A 3.4 tonne machine stands on a skid of two parallel steel runners. A fork truck lifts it from either side, and this part guides and carries one tine.

- Tine: 200 wide, 70 thick, entering level and square to the runners.
- Runners: H-beams 120 high and 120 wide, with webs 6 thick at 550 either side of the skid's centre line. Between the flanges 104 is free, from 8 to 112 above the ground.
- The webs may be cut to suit, up to 270 wide.
- Nothing may stand out past the runners' outer edges, 610 from the centre line.
- Worst load on one tine: 19 kN, taken anywhere between the webs.
- The skid is dragged over wet, stony ground, and is welded up before it is coated.
- 600 a year.

The tine needs a closed guide right through both runners, so that it can't catch on a web or reach what lies above. A length of rectangular hollow section does that with two saw cuts and no folding.

I take 250 x 100 x 5 in S235. It leaves an opening of 240 x 90, which is 40 wider and 20 higher than the tine. The outside height of 100 fits the 104 between the flanges. At 1,220 long, the ends finish flush with the runners' edges.

If the tine bears at mid-span, the moment is 19,000 x 1,100 / 4 = 5.2 kN m. The section modulus is about 122 cm³, so the tube as a whole bends at 43 MPa, well under the steel's 235. Local denting of its 5 mm wall by the tine is still to be tested.

Mild steel welds readily to the webs. Both ends stay open, so the finished skid can be hot-dip galvanised and the zinc runs out of the pocket.

CAD program (build123d, mm):

```python
"""Fork pocket. y = 0 is the skid's centre line; z = 0 is the tube's middle, 58 above the ground as it lies on the runners' lower flanges."""

import math
from build123d import *

RUNNER_Y = 550
RUNNER_W = 120
POCKET_W = 250
POCKET_H = 100
POCKET_WALL = 5
POCKET_HALF = RUNNER_Y + RUNNER_W / 2
CUT = Mode.SUBTRACT


def plane(axis, at=0):
    return {"X": Plane.YZ.offset(at), "Y": Plane.XZ.offset(-at), "Z": Plane.XY.offset(at)}[axis]


def prism(axis, sketch, start, end, mode=Mode.ADD):
    """Extrudes a section along an axis."""
    extrude(plane(axis, start) * sketch, end - start, dir=getattr(Axis, axis).direction, mode=mode)


def rect(w, h, r=0, at=((0, 0),)):
    return Sketch([outline([(u + i * w / 2, v + k * h / 2, r) for i, k in ((-1, -1), (1, -1), (1, 1), (-1, 1))]) for u, v in at])


def outline(points):
    """A polygon; a third number rounds that corner."""
    line, edges, marks = [Vector(p[:2]) for p in points], [], []
    for before, p, after, (_, _, *radius) in zip(line[-1:] + line, line, line[1:] + line, points):
        if any(radius):
            a, b = (before - p).normalized(), (after - p).normalized()
            half = math.acos(a.dot(b)) / 2
            leg, crown = radius[0] / math.tan(half), radius[0] / math.sin(half) - radius[0]
            marks.append([p + a * leg, p + (a + b).normalized() * crown, p + b * leg])
        else:
            marks.append([p])
    for corner, following in zip(marks, marks[1:] + marks):
        if len(corner) > 1:
            edges.append(Edge.make_three_point_arc(*corner))
        edges.append(Edge.make_line(corner[-1], following[0]))
    return Face(Wire(edges))


w = POCKET_W
h = POCKET_H
wall_t = POCKET_WALL
half = POCKET_HALF

with BuildPart() as part:
    prism("Y", rect(w, h, 2 * wall_t), -half, half)
    prism("Y", rect(w - 2 * wall_t, h - 2 * wall_t, wall_t), -half, half, CUT)

result = part.part
```
